- Closes a round well in the front of a robot's hip, over the eight screws that hold the leg on. It comes off whenever a leg does.
- Datum: the centre of the well's floor.
- Well: 54 mm across at the floor, about 54.8 at the mouth.
- The painted surface round it is flat, 15.2 mm above the floor at the centre, and slopes by 6 degrees, rising toward the foot. The cap should continue that surface.
- Screws: countersunk M4 on a 42 mm circle, heads 0.1 mm under the floor.
- It bears only knocks and fingers, indoors.
- 8,000 a year.

It is a light cover with a visible face, so I mould it in PC-ABS and paint it like the link round it. The form is a cup with a 1.8 mm wall and its open side down. A solid plug 15 mm thick would sink as it cools.

The skirt is 53.8 mm across at the rim, 0.1 mm clear of the well all round. It narrows upward by 0.8° to leave the mould. The well widens, so the seam at the surface is about 0.7 mm.

The top is cut at the same 6° as the link, 15.1 mm above the rim at the centre. With 0.1 mm of adhesive under the rim it ends flush, in one position only. The adhesive is a peelable one, so no screw shows and the leg's screws stay within reach. The cap itself gives fingers or a blade nothing to pull on: its top is flush, and the seam closes to 0.1 mm at the floor. It is drawn out with a 40 mm suction cup on the flat top, which pulls about 60 N at half a bar. So the adhesive goes on in eight dabs only, each 5 mm long on the 1.8 mm rim, one in every gap between two screws. They cover 72 mm², and let go at about 36 N even if they hold 0.5 N/mm². With only three, a finger on the edge between two of them would rock the cap and tear off the third.

CAD program (build123d, mm):

```python
"""Hip cap. The centre of its rim is the origin, 0.1 mm above the centre of the well's floor; Z points out of the well and X toward the foot."""

import math
from dataclasses import dataclass, field
from functools import partial
from build123d import *
from build123d.topology import SkipClean

Z = Vector(0, 0, 1)
YAW_FORWARD = 25


def spot(at, z=Z, x=None):
    """A place with its Z along z."""
    return Plane(at, x_dir=x, z_dir=z).location


PITCH = {2: 0.4, 2.5: 0.45, 3: 0.5, 4: 0.7, 5: 0.8, 6: 1}
POINT = 0.18  # a 140 degree drill's point, in diameters


def core_size(d):
    return round(d - PITCH[d], 2)


def spun(profile, place=Location()):
    """The solid of a profile (r, z) about the Z of a place."""
    outline = Wire.make_polygon([(r, 0, z) for r, z in profile])
    return Solid.revolve(Face(outline), 360, Axis.Z).moved(place)


def tool_shape(c):
    """What a machined feature takes away."""
    r, deep = c.d / 2, c.depth
    if c.kind == "sink":
        profile = [(0, -1.5), (r + 1.5, -1.5), (0, r)]
    elif c.kind == "tap":
        core, end = core_size(c.d) / 2, deep + 2.5 * PITCH[c.d]
        profile = [(0, 0), (r, 0), (r, deep), (core, deep), (core, end), (0, end + 2 * core * POINT)]
    else:
        profile = [(0, 0), (r, 0), (r, deep), (0, deep + (c.d * POINT if c.kind in ("drill", "ream") else 0))]
    return spun(profile, spot(c.at, c.along))


def machine(cuts):
    """Takes machined features out of the part being built."""
    if cuts:
        add([tool_shape(c) for c in cuts], mode=Mode.SUBTRACT, clean=False)


DRAFT = math.tan(math.radians(1.6))  # upright walls lean by it


def feature(build):
    """A body that is named by its sizes now and built when its piece is made."""
    return lambda *sizes, **more: partial(build, *sizes, **more)


@feature
def post(x, y, r, low, high, edge=0, grows=False, draft=DRAFT):
    """An upright cone of radius r at low that narrows by the draft (or grows), with a round edge at its top."""
    top = r + (high - low) * draft * (1 if grows else -1)
    cone = spun([(0, low), (r, low), (top, high), (0, high)], Pos(x, y))
    return cone.fillet(edge, cone.edges().group_by(Axis.Z)[-1]) if edge else cone


@feature
def trimmed(form, facets, wall=0, within=None):
    """A body cut back by flat facets (a point, the way out), and to what lies within another. With wall: the facets lie so much further in."""
    solid = (form() & within()).solid() if within else form()
    for at, out in facets:
        solid = solid.split(Plane(at, z_dir=out).offset(-wall), Keep.BOTTOM)
    return solid


@dataclass
class Shell:
    """A die casting or moulding, by the bodies that form it, and what is machined afterwards."""
    outer: list = field(default_factory=list)  # stands on the parting
    room: list = field(default_factory=list)  # the hollow that the core forms
    lugs: list = field(default_factory=list)  # bosses and ribs that stand in the hollow
    ways: list = field(default_factory=list)  # openings and rough seats that the core forms
    dents: list = field(default_factory=list)  # recesses that the cavity forms
    cuts: list = field(default_factory=list)


def built(features):
    return [f() for f in features]


def room_of(shell):
    """The hollow, with the bosses and ribs left standing in it."""
    rooms = built(shell.room)
    with SkipClean():
        room = rooms[0].fuse(*rooms[1:]) if rooms[1:] else rooms[0]
        return list((room.cut(*built(shell.lugs)) if shell.lugs else room).solids())


MADE_SHELLS = {}
GLUE_GAP = 0.05
HIP_FACE = 41
HIP_PLATE = 38
HIP_WELL, HIP_PAD = 27, 6.8
HIP_RISE = 6  # the link's surface round the cap is flat, and rises toward the foot at this angle
HIP_FLAT = Z.rotate(Axis.Y, -HIP_RISE)
HIP_CAP_DEEP = HIP_PLATE - (HIP_FACE - YAW_FORWARD + HIP_PAD + 2 * GLUE_GAP)
HIP_CAP = Shell(*([trimmed(post(0, 0, HIP_WELL - 0.1 - wall, -wall / 4, HIP_CAP_DEEP + 5, draft=DRAFT / 2), [(Z * HIP_CAP_DEEP, HIP_FLAT)], wall)] for wall in (0, 1.8)))  # flush with the flat
shell = HIP_CAP
mirrored = False

if id(shell) not in MADE_SHELLS:
    outer, room, ways, dents = built(shell.outer), shell.room and room_of(shell), built(shell.ways), built(shell.dents)
    with BuildPart() as piece, SkipClean():
        add(outer, clean=False)
        for hollows in filter(None, (room, ways, dents)):
            add(hollows, mode=Mode.SUBTRACT, clean=False)
        machine(shell.cuts)
    MADE_SHELLS[id(shell)] = piece.part

result = MADE_SHELLS[id(shell)].mirror(Plane.XZ) if mirrored else MADE_SHELLS[id(shell)]
```
